- Carries a 1.8 kg battery and its power electronics across a hull's bay, above the bilge, and draws heat from a speed controller.
- Datum: fore bulkhead's face. The aft one is 300 mm behind, in an ASA hull at least 115 wide inside.
- A blind socket in each bulkhead, 66.5 wide and 10.5 high; their faces are 296 apart and their bottoms 311.
- Battery 58 x 160 x 100, centred at 108. End blocks with 30 x 10 tenons at 22.5 and 193.5. A 25 mm strap holds the battery down.
- Circuit board on M3 spacers, 49 x 75 apart, centred at 240. Speed controller 24 x 46 at 230. Leads leave sideways behind the battery.
- Handling shocks: 100 N at the battery. 0 to 35 °C, damp.
- Fitted before the hull is closed. 24 a year.

Heat and stiffness both point to aluminium, and a folded channel needs no tool. I cut it from 1.5 mm 5052 sheet and fold up both sides.

It is 66 mm wide and 310 long. The ends are tabs 10 mm high, 7 long at the back and 7.5 at the front, that slide into the sockets. The sides' shoulders meet the sockets' faces with 0.5 mm of end play. From 20 to 0 °C the hull shrinks about 0.4 mm more than the tray, so the tray isn't squeezed.

Along the battery the sides are 56 mm high and carry a 30 x 4 mm slot each for the strap. Behind it they fall to 20 mm, so the leads can pass. That is the weak place: a 100 N shock puts 36 N on the aft socket, and 36 x 66 / 330 mm³ gives about 7 MPa. The floor has holes for the spacers' screws and slots for the tenons with 0.25 mm of play on each side.

The model, in build123d:

```python
"""Tray. y runs aft, and the fore bulkhead's face lies at y = 558; z = 0 is the tray's underside."""

from build123d import *

M3_CLEAR = 3.4
LENGTH = 1200
BAY_FROM = 558
BAY_TO = 858
TRAY_T = 1.5
TRAY_R = 1.5
TRAY_W = 66
TRAY_H = 56
TRAY_LOW = 20
TRAY_TAB_L, TRAY_TAB_H, TRAY_SLIDE, TRAY_PLAY = 7, 10, 0.5, 0.25  # its ends lie in sockets in the bulkheads; the front one slides as the hull grows and shrinks
POCKET_WALL = 2
TRAY_FROM = BAY_FROM + POCKET_WALL
TRAY_TO = BAY_TO - POCKET_WALL
BATTERY, BATTERY_Y = (58, 160, 100), 666
CHOCK_T = 10
CHOCK_TENON = 30
CHOCK_PLAY = 0.5
CHOCK_YS = [BATTERY_Y + end * (BATTERY[1] / 2 + CHOCK_PLAY + CHOCK_T / 2) for end in (-1, 1)]
STRAP_W = 25
STRAP_Z = 48
POWER_HOLES = (49, 75)
POWER_Y = 798


def corners(pitch, x=0):
    """Four holes on a rectangle."""
    return [(x + a * pitch[0] / 2, b * pitch[1] / 2) for a in (-1, 1) for b in (-1, 1)]


def angle_section(reach, height, thickness, radius, plane):
    """A fold of 90 degrees: the flat lies on z = 0 up to its outer face at reach, and the flange rises to height."""
    start = reach - thickness - radius
    with BuildSketch(plane) as sketch:
        with BuildLine():
            CenterArc((start, thickness + radius), thickness + radius, -90, 90)
            CenterArc((start, thickness + radius), radius, -90, 90)
            Polyline((reach, thickness + radius), (reach, height), (reach - thickness, height), (reach - thickness, thickness + radius))
            Line((start, 0), (start, thickness))
        make_face()
    return sketch.sketch


def tray_floor():
    """The tray's flat between its folds, with the holes for the standoffs and the chocks' tenons; y counts along the hull."""
    with BuildSketch() as sketch:
        with Locations((0, (BAY_FROM + BAY_TO) / 2)):
            Rectangle(TRAY_W - 2 * (TRAY_T + TRAY_R), TRAY_TO - TRAY_FROM + 2 * TRAY_TAB_L)
        with Locations(*[(x, y + POWER_Y) for x, y in corners(POWER_HOLES)]):
            Circle(M3_CLEAR / 2, mode=Mode.SUBTRACT)
        with Locations(*[(0, y) for y in CHOCK_YS]):
            Rectangle(CHOCK_TENON + 2 * TRAY_PLAY, CHOCK_T + 2 * TRAY_PLAY, mode=Mode.SUBTRACT)
    return sketch.sketch


def tray_side():
    """A flange of the tray with the strap's slot, seen from the side: high along the pack, and low where the leads pass."""
    front, back, step = TRAY_FROM - TRAY_TAB_L, TRAY_TO + TRAY_TAB_L, CHOCK_YS[1] + CHOCK_T / 2
    with BuildSketch() as sketch:
        Polygon((front, 0), (back, 0), (back, TRAY_TAB_H - 1), (back - 1, TRAY_TAB_H), (TRAY_TO, TRAY_TAB_H), (TRAY_TO, TRAY_LOW), (step + TRAY_H - TRAY_LOW, TRAY_LOW), (step, TRAY_H),
                (TRAY_FROM + TRAY_SLIDE, TRAY_H), (TRAY_FROM + TRAY_SLIDE, TRAY_TAB_H), (front + 1, TRAY_TAB_H), (front, TRAY_TAB_H - 1), align=None)
        fillet([v for v in sketch.vertices() if v.Y > TRAY_TAB_H + 1], 4)
        with Locations((BATTERY_Y, TRAY_T + STRAP_Z - 2)):
            SlotOverall(STRAP_W + 5, 4, mode=Mode.SUBTRACT)
    return sketch.sketch


with BuildPart() as part:
    extrude(angle_section(TRAY_W / 2, TRAY_H + 1, TRAY_T, TRAY_R, Plane.XZ), amount=-LENGTH)
    extrude(Plane.YZ * tray_side(), amount=TRAY_W, both=True, mode=Mode.INTERSECT)
    mirror(about=Plane.YZ)
    extrude(tray_floor(), amount=TRAY_T)

result = part.part
```
